Final gear on the axle of a cart's drive wheel, running greased in a closed case at 107 rpm. It turns both ways and brakes through the same teeth.

Distances run inward from the idler's outer face; the axle ends at 0.5 mm. The gear meshes with an idler of module 2, 35 teeth, 20°, whose 15 mm face starts at 0; the centres are 70 mm apart. The shaft end is 20 mm, with a 6 × 6 × 16 key centred at 9.5 mm and standing 2.5 mm proud. A washer and screw clamp the gear from outside against a bearing's inner ring at 23 mm, 33.6 across. From 18 mm inward it must pass through a 44 mm hole in the side plate. The case wall is 39 mm from the axis.

Peak torque is 47 N m, where the tyre slips. 50 a year.

With centres 70 mm apart and a 35-tooth mate at module 2, this gear also has 35 teeth. Its tip is 74 mm across, which leaves 2 mm to the case wall.

At 47 N m the teeth carry 47 / 0.035 = 1,340 N. Over a 15 mm face that bends the tooth root with about 120 MPa. The teeth are loaded in both directions all day, so I want a hard surface: 16MnCr5, turned, hobbed, broached and case-hardened, with the bore ground afterwards.

A 32 mm boss carries on to 23 mm and bears on the bearing's inner ring, so no separate spacer is needed. It passes the 44 mm hole with 6 mm all round. Over the keyway 3.2 mm of wall remains.

The tooth flanks meet at about 760 MPa at the peak, roughly half of what their hard case stands. That pressure grows only with the root of the load, so they would bear about four times the peak. The short key has less in hand and is the weakest spot. Its straight length is 10 mm, so the peak gives 4,700 N / (10 × 2.5 mm) = 188 MPa, and the key will suffer before the hardened gear.

CAD program (build123d, mm):

```python
"""Wheel gear. Its outer face, level with the idler's, is on z = 0; inward is -z."""

import math
from build123d import *

Z = Vector(0, 0, 1)
WHEEL_BOSS_D = 32
AXLE_END_D = 20
WHEEL_BEARING = (25, 52, 15, 33.6)
CHEEK_X = 30
MODULE, BACKLASH = 2, 0.1
WHEEL_TEETH = 35
GEAR_FACE, GEAR_OUT = 15, 68  # face width, and from the wheel's middle to the gear's outer face
WHEEL_GEAR_LENGTH = GEAR_OUT - CHEEK_X - WHEEL_BEARING[2]
KEYS = {25: (8, 7, 4), 20: (6, 6, 3.5), 18: (6, 6, 3.5), 12: (4, 4, 2.5)}  # DIN 6885 by shaft: wide, high, depth in the shaft


def polar(r, angle):
    return r * math.cos(math.radians(angle)), r * math.sin(math.radians(angle))


def block(xs, ys, zs, mode=Mode.ADD):
    """A box between limits; one number stands for that size about the middle."""
    spans = [sorted(s) if isinstance(s, tuple) else (-s / 2, s / 2) for s in (xs, ys, zs)]
    with Locations(tuple((a + b) / 2 for a, b in spans)):
        Box(*(b - a for a, b in spans), mode=mode)


def boss(d, spots, way, length, mode=Mode.ADD):
    """A cylinder from each spot along way."""
    with Locations(*[Plane(tuple(Vector(s)), z_dir=way) for s in spots]):
        Cylinder(d / 2, length, align=(Align.CENTER, Align.CENTER, Align.MIN), mode=mode)


def holes(d, spots, way, depth, sink=0, point=False):
    """Holes from each spot along way, with a countersink of that size, or ending in the drill's point."""
    boss(d, spots, way, depth, Mode.SUBTRACT)
    cones = [(0, sink / 2, d / 2, (sink - d) / 2)] * bool(sink) + [(depth, d / 2, 0, 0.3 * d)] * point
    for down, r0, r1, high in cones:
        with Locations(*[Plane(tuple(Vector(s) + way * down), z_dir=way) for s in spots]):
            Cone(r0, r1, high, align=(Align.CENTER, Align.CENTER, Align.MIN), mode=Mode.SUBTRACT)


def tooth_flank(teeth):
    """Points (radius, half angle) from root to tip of a 20 degree involute tooth as a hob leaves it."""
    pitch, pressure, tip_r, deep = MODULE * teeth / 2, math.radians(20), 0.38 * MODULE, 1.25 * MODULE
    base, half = pitch * math.cos(pressure), (math.pi * MODULE / 2 - BACKLASH) / 2
    sunk = deep - tip_r
    aside = half + sunk * math.tan(pressure) + tip_r / math.cos(pressure)
    flank = []
    for slope in (math.pi / 2, math.radians(45), pressure):
        run = sunk / math.tan(slope)
        u, v = run + tip_r * math.cos(slope), pitch - sunk - tip_r * math.sin(slope)
        flank.append((math.hypot(u, v), (aside + run) / pitch - math.atan2(u, v)))
    for k in range(1, 5):
        r = flank[2][0] + (pitch + MODULE - flank[2][0]) * k / 4
        roll = math.acos(base / r)
        flank.append((r, half / pitch + math.tan(pressure) - pressure - math.tan(roll) + roll))
    return flank


def toothed(teeth, z, face):
    """A spur gear's rim about z, with a tooth on +x."""
    flank = tooth_flank(teeth)
    up, down, after = ([polar(r, turn + s * math.degrees(a)) for r, a in flank] for turn, s in ((0, -1), (0, 1), (360 / teeth, -1)))
    tooth = [Edge.make_three_point_arc(*side[i:i + 3]) for side in (up, down) for i in (0, 2, 4)] + [Edge.make_line(up[-1], down[-1]), Edge.make_line(down[0], after[0])]
    outline = Face(Wire([edge.rotate(Axis.Z, 360 * k / teeth) for k in range(teeth) for edge in tooth]))
    extrude(Pos(0, 0, z) * outline, face, dir=Z)


def keyway_top(d):
    """How far from the axis a hub's keyway reaches."""
    return d / 2 + KEYS[d][1] - KEYS[d][2] + 0.3


def keyed_bore(d, z0, z1):
    """A bore with a keyway on +x and a lead-in at both ends."""
    holes(d, [(0, 0, z0)], Z, z1 - z0, sink=d + 1)
    holes(d, [(0, 0, z1)], -Z, 1, sink=d + 1)
    block((0, keyway_top(d)), KEYS[d][0], (z0, z1), Mode.SUBTRACT)


with BuildPart() as p:
    toothed(WHEEL_TEETH, -GEAR_FACE, GEAR_FACE)
    boss(WHEEL_BOSS_D, [(0, 0, 0)], -Z, WHEEL_GEAR_LENGTH)
    keyed_bore(AXLE_END_D, -WHEEL_GEAR_LENGTH, 0)

result = p.part
```
